- Connects the sliding steering bar of a toy truck to the arm of a front wheel's knuckle.
- Each end turns on a plain plastic post, 4.5 mm across and 2.8 high, under a 7 mm screw collar.
- With the wheels straight, the outer post stands 29 mm outward, 8 mm forward and 2.2 mm below the inner one.
- The bar moves 8 mm each way. The suspension lifts the outer post by 5.3 mm and drops it by 4.9. Allow 15 degrees of tilt on the posts.
- Push or pull from the steering drive: 5.1 N at most.
- Wet grass and grit, no grease.
- 200,000 a year.

The posts are 30.2 mm apart, and the link must swing on them and tilt as well. Ball joints would do that, but at 5 N a bent wire with a loose eye at each end is enough and is a single piece. Stainless wire needs no plating for wet grass.

The wire is 1.2 mm and the eyes are bent to 6 mm on its centre line, so they are 4.8 inside on the 4.5 mm posts. Tilted by 15 degrees, an eye still passes 6 x cos 15° - 1.2 = 4.6 mm, and takes 6 x sin 15° + 1.2 = 2.75 of the post's 2.8 mm height.

Each eye wraps 300 degrees. The 0.6 mm gap that is left between its end and the straight part can't let a post out. The straight part runs 3 mm beside the line of pull, which bends it with 5.1 x 3 / 0.17 = 90 MPa.

The part in FreeCAD (millimetres):

```python
"""Steering link."""

import FreeCAD as App
import Part
from FreeCAD import Vector

AXLE_Y = 95  # half the wheelbase
TYRE_R = 32.5
WHEEL_Z = TYRE_R
KING_X = 57
WALL = 1.8
DECK_Z = 42
STEER_ARM = (-3.5, 22, 14)  # middle of the outer post from the knuckle's pivot at axle height: outward, back, up
BAR_X = 24.5
BAR_Y = -65
BAR_T = 3.4
BAR_Z = DECK_Z + WALL + 0.1
POST_H = 2.8
LINK_WIRE, LINK_EYE, LINK_WRAP = 1.2, 3, 300
LINK_IN = Vector(BAR_X, BAR_Y, BAR_Z + BAR_T + POST_H / 2)
LINK_OUT = Vector(KING_X + STEER_ARM[0], STEER_ARM[1] - AXLE_Y, WHEEL_Z + STEER_ARM[2])
LINK = (LINK_OUT - LINK_IN).Length

origin = Vector(0, 0, 0)
z_axis = Vector(0, 0, 1)

eye = Part.makeTorus(LINK_EYE, LINK_WIRE / 2, origin, z_axis, 0, 360, LINK_WRAP)
eye_in = eye.rotated(origin, z_axis, 90)
eye_out = eye.rotated(origin, z_axis, 90 - LINK_WRAP).translated(Vector(LINK, 0, 0))
rod = Part.makeCylinder(LINK_WIRE / 2, LINK, Vector(0, LINK_EYE, 0), Vector(1, 0, 0))
link = rod.multiFuse([eye_in, eye_out]).removeSplitter()

result = link
Part.show(result)
```
